We need a lid for the wiring room under a vacuum pump. Inside is fore-vacuum, outside is room air, so it carries 1 bar. It comes off at each bearing service.

Heights are from the base's underside, up positive. The room is a Ø60 bore. Around its mouth the base has a recess Ø65.6, 1.5 mm deep, for a 60 × 2 O-ring. Six M4 threads, 9 mm deep, lie on Ø74, the first 30° from the X axis.

A fixed skirt inside the room ends at +3.5 mm. The gap between skirt and lid must be under 0.8 mm, so that no wire slips through to the spinning nut inside.

The pump stands on Ø12 feet, 12 mm high, on a Ø114 circle. Lid and screw heads must clear the bench. Make 1,000 a year.

The lid is a round plate with one locating step, so it is turned from 6061-T6 and drilled.

The plate is Ø84 × 4 mm, well inside the feet. With 4 mm screw heads it hangs 8 mm down and leaves 4 mm over the bench. Taken as a plain 4 mm disc held at the screws, it sees 1.24 × 0.1 × 37²/4² = 11 MPa from the atmosphere, which is little for this alloy.

A Ø59.92 spigot centres it in the room. The spigot is 3 mm high, which leaves 0.5 mm under the skirt and shuts the wires out.

The flat face round the spigot closes on the base and squeezes the 2 mm cord to 1.5 mm, or 25%. The six 4.5 mm holes lie outside the seal, so the screws need no sealing.

CAD program (CadQuery, mm):

```python
"""Bottom cover."""

from math import cos, radians, sin
import cadquery as cq

CLEAR = {3: 3.4, 4: 4.5, 5: 5.5}  # clearance holes
EDGE = 0.5
FIT = 0.04  # radial play of spigots
COVER_R, COVER_T, COVER_SPIGOT, COVER_BOLT_R, COVER_BOLTS = 42, 4, 3, 37, 6
ROOM_R = 30
COVER_OUT = [(COVER_R - EDGE, -COVER_T), (COVER_R, EDGE - COVER_T), (COVER_R, 0), (ROOM_R - FIT, 0), (ROOM_R - FIT, COVER_SPIGOT - EDGE), (ROOM_R - FIT - EDGE, COVER_SPIGOT)]


def circle_of(radius, count):
    """Places on a bolt circle, half a step off the x axis."""
    return [(radius * cos(radians(360 * (k + 0.5) / count)), radius * sin(radians(360 * (k + 0.5) / count))) for k in range(count)]


cover = (
    cq.Workplane("XZ")
    .polyline(COVER_OUT + [(0, COVER_SPIGOT), (0, -COVER_T)])
    .close()
    .revolve(360, (0, 0, 0), (0, 1, 0))
)
cover = (
    cover.copyWorkplane(cq.Workplane("XY"))
    .pushPoints(circle_of(COVER_BOLT_R, COVER_BOLTS))
    .circle(CLEAR[4] / 2)
    .cutBlind(-COVER_T)
)

result = cover
```
